A drone's forward camera is tilted by a fingertip and must stay where it is left. Design the front half of its case. All sizes are in millimetres from the tilt axis.

The case hangs between two saddles with inner faces 23.2 apart, each 1.2 thick with a 4.25 bore. Each saddle is split level with the axis: the case is laid in the lower halves from above, and the upper halves close over it. On each side a rubber O-ring, 4 inside and 1 thick, lies between case and saddle and must be squeezed for friction.

The camera module has a lens barrel 6.5 in diameter and 4.4 long, with a body 8.5 square and 4.2 deep behind it. A rear cover of ABS, never reopened, meets this part 2 behind the axis.

A fixed edge 5.1 behind and 7.9 below the axis must stop the tilt at 75° down. Above, the nose's edge, 7.8 over the axis and 4.7 ahead of it, must stop it at about 9° up.

Finger loads only, dry. 100,000 a year.

The two stops fix the height. At 75° down, the stop edge lies 5.1 × sin 75° + 7.9 × cos 75° = 7.0 mm from the axis, square to the underside. A flat underside 7 mm below the axis therefore lands on it. The same 7 mm above meets the nose's edge at about 9° up.

A width of 21.6 mm leaves 0.8 mm at each saddle, which squeezes the 1 mm rings by a fifth.

I mould it in ABS, which cements well to the cover, and part the mould through the trunnions so that they need no draft. They are 4 mm thick and reach 13.6 mm from the centre, right through the saddles.

The case is a shell with a 1.1 mm wall. Inside, a boss takes the barrel in a 6.58 mm bore with a chamfered mouth. The lens ends 0.4 mm behind the front face, which keeps it off a table top but not off a finger: a fingertip of 8 mm radius sinks about 0.7 mm into the 6.7 mm opening, so the glass may need a wipe.

The model, in CadQuery:

```python
"""Camera housing."""

import math
import cadquery as cq

NOSE_WALL = 1.1
RIB = 1
DRAFT = 0.6
SLOPE = math.tan(math.radians(DRAFT))
GLUE = 0.08
LEAD_IN = 0.3
CAMERA_HALF = 10.8
CAMERA_HIGH = 7
CAMERA_FRONT = 8.7
CAMERA_SEAM = -2
CAMERA_BAY = 11.6
TRUNNION_D = 4
LENS_D = 6.5
LENS_LONG = 4.4
LENS_SEAT = CAMERA_FRONT - 0.4 - LENS_LONG
AHEAD = cq.Plane((0, 0, 0), (-1, 0, 0), (0, 1, 0))  # sketches across the body, raised toward the nose


def outline(inset):
    """The camera's plan, with every side moved in by inset."""
    return (
        cq.Sketch()
        .rect(2 * (CAMERA_HALF - inset), 2 * (CAMERA_HIGH - inset))
        .vertices()
        .fillet(3 - inset)
    )


def stepped(levels):
    """The plan lofted straight through levels (height, inset)."""
    sections = [outline(inset).moved(cq.Location((0, 0, z))) for z, inset in levels]
    return cq.Workplane(AHEAD).placeSketch(*sections).loft(ruled=True)


def turned(profile):
    """The profile of points (radius, height) revolved about the lens axis."""
    return cq.Workplane("XY").polyline(profile).close().revolve(360, (0, 0), (0, 1))


def make_camera_housing():
    body = stepped([(CAMERA_SEAM, 0.03), (0, 0), (CAMERA_FRONT - 0.7, 0.09), (CAMERA_FRONT, 0.8)])
    trunnions = (
        cq.Workplane("YZ")
        .workplane(offset=-CAMERA_BAY - 2)
        .circle(TRUNNION_D / 2)
        .extrude(2 * (CAMERA_BAY + 2))
    )

    ceiling = CAMERA_FRONT - NOSE_WALL
    cavity = stepped([(CAMERA_SEAM, NOSE_WALL), (ceiling, NOSE_WALL + SLOPE * (ceiling - CAMERA_SEAM))])

    boss_r = LENS_D / 2 + RIB + 0.1
    boss = turned([
        (0, LENS_SEAT),
        (boss_r, LENS_SEAT),
        (boss_r + SLOPE * (ceiling - LENS_SEAT), ceiling),
        (0, ceiling),
    ])

    bore_r = (LENS_D + GLUE) / 2
    bore_end = LENS_SEAT + 2.6
    front_r = LENS_D / 2 + 0.1
    bore = turned([
        (0, LENS_SEAT),
        (LENS_D / 2 + LEAD_IN, LENS_SEAT),
        (bore_r, LENS_SEAT + LEAD_IN - GLUE / 2),
        (bore_r, bore_end),
        (front_r, bore_end),
        (front_r + SLOPE * (CAMERA_FRONT - bore_end), CAMERA_FRONT),
        (0, CAMERA_FRONT),
    ])

    return body.union(trunnions).cut(cavity).union(boss).cut(bore)


result = make_camera_housing()
```
